**Job:** carry a solenoid valve beside a hydraulic port block and connect it to pressure, return and two customer hoses. 400 a year.

**Datum:** centre of pressure hole P on the port block's left face, seen from the front.

- Return hole T: 16 mm back, 2 up. Both holes are 7 mm, in a plain face.
- M6 threads in that face: one 13 forward; one 28 back, 10 up.
- Valve: ISO 4401-03, facing forward, coil upright. Bolt pattern centred 23 left, 21 forward, 55.5 up. The coil's nut reaches 148 up.
- Return pipe, R3/8: drops through the lid 33.4 left, 16 back. It also takes relief oil arriving through T.
- Hose ports A and B: G1/4, reached by spanner from above. A cooler close behind reaches 150 up.
- Room: 46.5 left, but 58 at the heads of the M6 screws; 36 back; the lid is 40 below.
- Oil: 12 L/min, 95 bar at most.

Four oil ways must cross in a small space without meeting, so I drill them in a solid block of bright mild steel bar, 46 × 56 × 167 mm, faced and then zinc plated.

Each valve port runs straight back to its own upright drilling. P and T rise from below, A and B come down from the top. Only P's lower end needs a plug, since T's takes the return pipe. The A drilling passes between the P and T uprights with 10.4 − 7 = 3.4 mm of steel on each side.

The top stands 153 mm above the datum, 5 mm over the coil's nut and 3 mm over the cooler, which leaves A and B free for a spanner. They are 35 mm apart. The thinnest wall outside their threads is 3.9 mm: 9.5 × 13.2 / (2 × 3.9) = 16 MPa at 95 bar.

The port block's face is plain, so the O-ring recesses, 12.7 mm wide and 1.35 deep, are in this part. Two M6 screws pass through its full width.

At 12 L/min the 7 mm ways carry 5.2 m/s, which I accept over such short lengths.

CAD program (build123d, mm):

```python
"""Valve block. Its origin is the middle of its underside: 23 mm left of the datum, 7 back and 14 down. x points right, y back, z up."""

import math
from collections import namedtuple
from build123d import *

Thread = namedtuple("Thread", "d pitch core")
Cut = namedtuple("Cut", "tool at way d depth pitch", defaults=[0])  # drill, flat, ream, bore, lead or tap
M5 = Thread(5, 0.8, 4.2)
G18, G14 = Thread(9.728, 0.907, 8.8), Thread(13.157, 1.337, 11.8)  # ISO 7 and ISO 228 pipe threads
G38 = Thread(16.662, 1.337, 15)
M6_CLEAR = 6.6
UP = (0, 0, 1)
DOWN = (0, 0, -1)
LEFT = (-1, 0, 0)
BACK = (0, 1, 0)
LOW = (Align.CENTER, Align.CENTER, Align.MIN)
TANK_H = 245
GASKET_GAP = 2
LID_T = 5
LID_Z = TANK_H + GASKET_GAP
DECK = LID_Z + LID_T
PASSAGE = 7
POINT = 1 / (2 * math.tan(math.radians(59)))  # height of a drill's point, in diameters
RETURN_ENGAGE = 9
BLOCK_BACK = -59
FEED_Y = -94
SIDE_PORT_H = 40
RELIEF_Y = -78
RELIEF_OUT_H = 42
FACE_PORTS, SUB_SCREWS = {"P": (FEED_Y, SIDE_PORT_H), "T": (RELIEF_Y, RELIEF_OUT_H)}, [(-107, 40), (-66, 50)]  # y and height, between the blocks
SUB_W, SUB_D, SUB_H, SUB_Z, VALVE_Z = 46, 56, 167, 278, 347.5  # its top stands above coil and cooler, free for a spanner
SUB_Y = BLOCK_BACK - SUB_D / 2
VALVE_H = VALVE_Z - SUB_Z
NG6 = {"P": (1.25, -10.4), "A": (-7.55, 0), "T": (1.25, 10.4), "B": (9.95, 0)}  # ISO 4401-03
NG6_BOLTS = [(-20.25, 15.5), (20.25, 16.25), (20.25, -16.25), (-20.25, -15.5)]
SERVICE_Y, RING_SEAT, RING_SEAT_H = 17.5, 12.7, 1.35


def tapped(at, way, thread, depth, drilled):
    return [Cut("drill", at, way, thread.core, drilled), Cut("tap", at, way, thread.d, depth, thread.pitch)]


def lead_mouth(cut):
    return cut.d + 2 * cut.depth * math.tan(math.radians(30))


def drillings(cuts):
    """The metal that a list of holes takes away."""
    holes = [Solid.make_cone(lead_mouth(c) / 2, c.d / 2, c.depth, Plane(c.at, z_dir=c.way)) if c.tool == "lead"
             else Solid.make_cylinder(c.d / 2, c.depth, Plane(c.at, z_dir=c.way)) for c in cuts]
    return holes + [Solid.make_cone(c.d / 2, 0, c.d * POINT, Plane(c.at, z_dir=c.way).offset(c.depth)) for c in cuts if c.tool == "drill"]


def on_subplate(along, across):
    return -across, -SUB_D / 2, VALVE_H + along


def on_side(y, height):
    """Where a place on the port block's side meets the valve block."""
    return SUB_W / 2, y - SUB_Y, DECK + height - SUB_Z


RISERS = {"P": FEED_Y - SUB_Y, "T": RELIEF_Y - SUB_Y, "A": SERVICE_Y, "B": -SERVICE_Y}  # y of each port's upright drilling
SERVICE_PORTS, RISER_FEET = [(0, RISERS[port], SUB_H) for port in "AB"], {port: (-NG6[port][1], RISERS[port], 0) for port in "PT"}
SUB_CUTS = [
    *[Cut("drill", on_subplate(*NG6[port]), BACK, PASSAGE, SUB_D / 2 + y) for port, y in RISERS.items()],
    *[c for bolt in NG6_BOLTS for c in tapped(on_subplate(*bolt), BACK, M5, 10, 13)],
    *[c for port, at in zip("AB", SERVICE_PORTS) for c in tapped(at, DOWN, G14, 14, SUB_H - VALVE_H - NG6[port][0])],
    *[Cut("drill", at, UP, PASSAGE, VALVE_H + NG6[port][0] + 1) for port, at in RISER_FEET.items()],
    *tapped(RISER_FEET["P"], UP, G18, 9.5, 11.5), *tapped(RISER_FEET["T"], UP, G38, RETURN_ENGAGE + 3, 15),
    *[c for port, at in FACE_PORTS.items() for c in (Cut("drill", on_side(*at), LEFT, PASSAGE, SUB_W / 2 + NG6[port][1]), Cut("flat", on_side(*at), LEFT, RING_SEAT, RING_SEAT_H))],
    *[Cut("drill", on_side(*at), LEFT, M6_CLEAR, SUB_W + 1) for at in SUB_SCREWS]]

with BuildPart() as block:
    Box(SUB_W, SUB_D, SUB_H, align=LOW)
    add(drillings(SUB_CUTS), mode=Mode.SUBTRACT)

result = block.part
```
